A three-stage laboratory scissor jack stands on four lowest-stage arms, 8,000 a year, and uses 16,000 more arms with the same pivot spacing but other pin sizes. Measured from its foot, each arm turns on a 5 mm axle at 0, a 6 mm journal at 71 mm and an 8 mm journal at 142 mm, the upper two between nylon rings 5.1 mm apart; it swings from 6.6° to 63.2° above level with the foot pivot 9 mm above a plate, and at 6.6° a parallel arm lies 16.3 mm away between centrelines, while two of the four arms must land, near the head, on a 17.6 mm roller centred 16.3 mm from their centreline. The worst load, at 6.6°, is 78 N upright at the foot and 1.35 kN level at each journal, and spills are wiped off with water, cleanser or 70% ethanol.

The arm has to hold three pivots in line, fold nearly flat and survive wet cleaning. I make it from 5 mm 304 stainless, which leaves 0.05 mm of play at each ring.

Half the 15 mm width plus the roller's 8.8 mm radius is 16.3 mm, so the edge lands on the roller at 6.6°, and the parallel arm is still 1.3 mm clear. The ends are full rounds of 7.5 mm radius, which pass the plate by 1.5 mm. Square corners would reach 10.6 mm and strike it as the arm swings.

At the middle hole, 78 N × 71 mm on 175 mm³ gives 32 MPa, and 1.35 kN on 44.5 mm² adds 30 MPa. Sideways bending comes on top, to be tested.

With 24,000 similar arms a year, one blanking die pays for the outline. The holes are jig-drilled afterwards, 5.1, 6.1 and 8.1 mm, each 0.1 mm over its pin, so one blank serves every stage.

CAD program (CadQuery, mm):

```python
"""Lower arm. The origin is at the middle hole, with the foot at x = -71 and the head at x = 71."""

import cadquery as cq

ARM_LENGTH = 142  # between the end holes
ARM_WIDTH = 15
ARM_T = 5
AXLE_HOLE, ROD_HOLE, BAR_HOLE = 5.1, 6.1, 8.1
ARM_HOLES = {"lower": (AXLE_HOLE, ROD_HOLE, BAR_HOLE),  # foot, crossing, head
             "middle": (BAR_HOLE, ROD_HOLE, ROD_HOLE),
             "upper": (ROD_HOLE, ROD_HOLE, AXLE_HOLE)}
ARM_STATIONS = (-ARM_LENGTH / 2, 0, ARM_LENGTH / 2)
stage = "lower"

arm = cq.Workplane("XY").slot2D(ARM_LENGTH + ARM_WIDTH, ARM_WIDTH)
for x, hole in zip(ARM_STATIONS, ARM_HOLES[stage]):
    arm = arm.moveTo(x, 0).circle(hole / 2)

result = arm.extrude(ARM_T)
```
